In a gripper's knuckle, a moving arm sits between two finger plates, all of acrylic with 5 mm reamed holes. The arm is 6 mm thick, give or take 0.3; each plate is 3 mm, give or take 0.15. An M3 screw with a lock nut and 7 mm washers goes through the stack.

We need the piece that they turn on. The nut must be fully tight without squeezing the acrylic, and the joint must still turn freely with the thickest sheets. Too much play would show at the jaw tips. With a jammed jaw at servo stall the arm pulls with 120 N against the two plates. Sand and damp get in. Four knuckles per gripper make 40 a year.

The nut has to tighten on metal, so the sleeve runs right through the stack and stands proud of it. The nominal stack is 12 mm. The thickest sheets add 0.3 + 2 x 0.15 = 0.6 mm, which makes 12.6 mm. The washers clamp the sleeve's ends, so a 12.6 mm sleeve would leave the thickest stack no end play to turn freely, and one turned 0.1 mm short would squeeze it. The sleeve is therefore 12.7 mm long, with a tolerance of +0.1/0, which leaves the thickest stack at least 0.1 mm.

Its outside is 4.95 mm, which leaves 0.05 mm of play in the reamed holes. The 3.2 mm bore passes the M3 screw and leaves a wall of 0.875 mm. At 120 N the sleeve bends between the two plates with about 200 N mm on 9.8 mm³, or 20 MPa, which is little for steel.

I turn it from stainless bar, because damp would rust plain steel and the rust would score the acrylic. One end has a 0.3 mm chamfer to lead it into the holes.

The part in build123d (millimetres):

```python
"""Pivot sleeve."""

from build123d import *

UP = (Align.CENTER, Align.CENTER, Align.MIN)
LINK_T = 6
FINGER_T = 3
PIVOT_HOLE = 5
PIVOT_FLOAT = 0.7  # the thickest sheets take up 0.6 of it; the sleeve's length is held to +0.1/0
PIN_D = PIVOT_HOLE - 0.05
PIN_EDGE = 0.3
SLEEVE_BORE, SLEEVE_L = 3.2, LINK_T + 2 * FINGER_T + PIVOT_FLOAT  # the lock nuts tighten on these through washers, not on the acrylic


def post(x, y, z, d, height, mode=Mode.ADD):
    """A cylinder that stands on (x, y, z) in the open part."""
    with Locations((x, y, z)):
        Cylinder(d / 2, height, align=UP, mode=mode)


with BuildPart() as sleeve:
    post(0, 0, 0, PIN_D, SLEEVE_L)
    chamfer(sleeve.edges().group_by(Axis.Z)[-1], PIN_EDGE)
    Hole(SLEEVE_BORE / 2)

result = sleeve.part
```
